We need the axle that joins a wheel to its gear in a small robot car. All positions are from the wheel end.

The wheel has a blind bore, 1.98 mm in diameter and 5.1 mm deep, and the axle bottoms in it. Two plastic bearing blocks with 2.3 mm bores span 5.3 to 10.7 mm and 25.3 to 30.7 mm; their bores flare over the last 0.3 mm. The gear, also bored 1.98 mm, is pressed on from the other end. It must stop by itself with its hub face at 14.4 mm, and it grips over 2.85 mm. A loose ring, 2.5 mm long with a 2.3 mm bore, lies between the outer block and whatever stops the gear. Total end play should be 0.6 mm.

The worst loads are 75 N across the axle at 0.6 mm and a torque of 0.06 N m. Indoor use. Quantity: 100,000 a year.

The gear's stop and the thrust face can be one feature: a collar 3.2 mm in diameter, from 13.6 to 14.4 mm. The gear's hub lands on one side and the loose ring runs against the other. At 100,000 a year the collar is upset in one blow on drawn C45 wire, with no turning and no separate clip.

The wire is 2 mm in diameter and 30 mm long, so it ends inside the inner block. The wheel load bends it most at the outer block's mouth, 5.6 mm from the end, or 6.0 mm when the end play lets the axle out by 0.4 mm: 75 x 5.4 = 405 N mm over 0.785 mm³ gives 516 MPa. That is close to the yield of drawn C45, so this case has to be tested. Torque adds only 38 MPa.

Both ends have 0.3 mm chamfers to start the presses. The shape is plain; straight knurls, 2.08 mm over the crests, are rolled under the wheel and gear afterwards, and the axle is plated.

The model, in FreeCAD:

```python
"""Axle. The wheel's end is at z = 0."""

import FreeCAD as App
import Part
from FreeCAD import Vector

BOARD_W = 72
WHEEL_FLOOR = 1.5  # the axle's end stops on it
AXLE_D = 2
AXLE_L = 30
AXLE_CHAMFER = 0.3
COLLAR_D = 3.2  # headed on the axle: the gear stops on it, and it takes the outward thrust
COLLAR_L = 0.8
COLLAR_R = 0.2
END_PLAY = 0.6  # left between the collar and the wheel's hub when the wheel is pressed home
SLEEVE_L = 5.4
SLEEVE_YS = (26.5, 6.5)
SPACER_L = 2.5
WHEEL_Y = BOARD_W / 2
AXLE_SPACER_Y = SLEEVE_YS[0] - SLEEVE_L / 2 - END_PLAY / 3
COLLAR_Y = AXLE_SPACER_Y - SPACER_L - END_PLAY / 3  # its outer face
GEAR_SEAT = WHEEL_Y - WHEEL_FLOOR - COLLAR_Y + COLLAR_L  # the collar's inner face, from the axle's outer end

axle = Part.makeCylinder(AXLE_D / 2, AXLE_L)
axle = axle.makeChamfer(AXLE_CHAMFER, [e for e in axle.Edges if isinstance(e.Curve, Part.Circle)])
collar = Part.makeCylinder(COLLAR_D / 2, COLLAR_L, Vector(0, 0, GEAR_SEAT - COLLAR_L))
axle = axle.fuse(collar).removeSplitter()
collar_edges = [
    e for e in axle.Edges
    if isinstance(e.Curve, Part.Circle) and GEAR_SEAT - COLLAR_L - 0.1 < e.CenterOfMass.z < GEAR_SEAT + 0.1
]
axle = axle.makeFillet(COLLAR_R, collar_edges)

result = axle
Part.show(result)
```
